- Holds a stepper motor on the flat base of a rotating camera head, and lets its belt be tightened.
- Datum: x = y = 0 on the head's axis, z = 0 on the base's upper face, in mm.
- Motor: NEMA 17, 42.3 square, 40 long, 22 pilot, four M3 at 31 pitch. Its shaft lies at x = −2, z = 22 and points to −y. Its mounting face is at y = 67, with the body behind it.
- The belt runs almost along x, at y = 48.5, to a shaft at x = 46.5. It pulls with up to 66 N and needs 3 of travel either way.
- Base: M4 threads at (−37, 78) and (−37, 92), reached from above.
- Room: a second motor hangs over this one from z = 44; a lug of the hood starts at x = −53.
- Dry. 200 a year.

The motor needs an upright face and a foot, so this is one bend in 3 mm 5052 sheet, cut by laser. A foot under the motor isn't possible: the body starts less than 1 mm above the base. The foot therefore lies beside it, 22 mm wide, from x = −48 to −26, where a driver reaches both screws from above.

Its two slots are 4.5 mm wide and 10.5 mm long, along x. That is the 3 mm of travel each way that the belt needs. The belt pulls 43.5 mm in front of the farther screw, and the two are 14 mm apart: 66 N × 43.5 / 14 = 205 N at the nearer one, which a clamped M4 screw holds by friction.

The face is 41 mm high round the motor and ends at z = 42.5, under the second motor. Its lower edge clears the base by 1.5 mm, so only the foot slides. A 22.2 mm hole centres the motor's pilot, and four 3.4 mm holes take its screws.

The part in CadQuery (millimetres):

```python
"""Motor plate. For the pan motor, which lies under the tilt motor.

x and y start on the head's axis, but z = 0 lies 106 mm above the base's upper face, which is at BASE_Z.
"""

import math
import cadquery as cq

BASE_Z = -106
CENTRES = 46.5
WORM_H = 19.5  # a worm's height over its carrier's foot
PAN_WORM_Z = BASE_Z + WORM_H
MOTOR_PLATE_Y = 64
MOTOR_PLATE_T = 3
MOTOR_FOOT_X, MOTOR_FOOT_W, MOTOR_FOOT_END, MOTOR_FOOT_SCREWS, BELT_TRAVEL = 37, 22, 99, (78, 92), 3
NEMA_PITCH = 31
BELT_CENTRES = 48.6
BELT_ANGLE = math.radians(177)
CLEAR = {3: 3.4, 4: 4.5}

x = CENTRES + BELT_CENTRES * math.cos(BELT_ANGLE)
z = PAN_WORM_Z + BELT_CENTRES * math.sin(BELT_ANGLE)
half, bend = 20.5, BASE_Z + 2 * MOTOR_PLATE_T
outer, inner = -MOTOR_FOOT_X - MOTOR_FOOT_W / 2, -MOTOR_FOOT_X + MOTOR_FOOT_W / 2

# A face for one stepper
face = (
    cq.Workplane("XZ", origin=(0, MOTOR_PLATE_Y, 0))
    .polyline([
        (outer, bend), (outer, z + half), (x + half, z + half), (x + half, z - half),
        (x - half, z - half), (x - half, bend + 3), (inner, bend + 3), (inner, bend),
    ])
    .close()
    .extrude(-MOTOR_PLATE_T)
)
face = face.edges("|Y and >Z and <X").fillet(8)
face = face.edges("|Y and (>X or <Z)").fillet(3)
face = face.edges("|Y").filter(lambda e: abs(e.Center().z - (bend + 3)) < 0.1).fillet(1)
face = (
    face.faces("<Y").workplane(origin=(x, MOTOR_PLATE_Y, z))
    .hole(22.2)
    .faces("<Y").workplane(origin=(x, MOTOR_PLATE_Y, z))
    .rarray(NEMA_PITCH, NEMA_PITCH, 2, 2)
    .hole(CLEAR[3])
)

# The foot beside it, with its bend
bend_y = MOTOR_PLATE_Y + 2 * MOTOR_PLATE_T
r_in, r_out = MOTOR_PLATE_T, 2 * MOTOR_PLATE_T
diag = math.sqrt(0.5)
foot = (
    cq.Workplane("YZ", origin=(outer, 0, 0))
    .moveTo(MOTOR_PLATE_Y, bend)
    .threePointArc((bend_y - r_out * diag, bend - r_out * diag), (bend_y, BASE_Z))
    .lineTo(MOTOR_FOOT_END, BASE_Z)
    .lineTo(MOTOR_FOOT_END, BASE_Z + MOTOR_PLATE_T)
    .lineTo(bend_y, BASE_Z + MOTOR_PLATE_T)
    .threePointArc((bend_y - r_in * diag, bend - r_in * diag), (MOTOR_PLATE_Y + MOTOR_PLATE_T, bend))
    .close()
    .extrude(MOTOR_FOOT_W)
)

# The foot slides under its two screws to tighten the belt
slots = (
    cq.Workplane("XY", origin=(0, 0, BASE_Z))
    .pushPoints([(-MOTOR_FOOT_X, y) for y in MOTOR_FOOT_SCREWS])
    .slot2D(CLEAR[4] + 2 * BELT_TRAVEL, CLEAR[4])
    .extrude(MOTOR_PLATE_T)
)

result = face.union(foot.cut(slots))
```
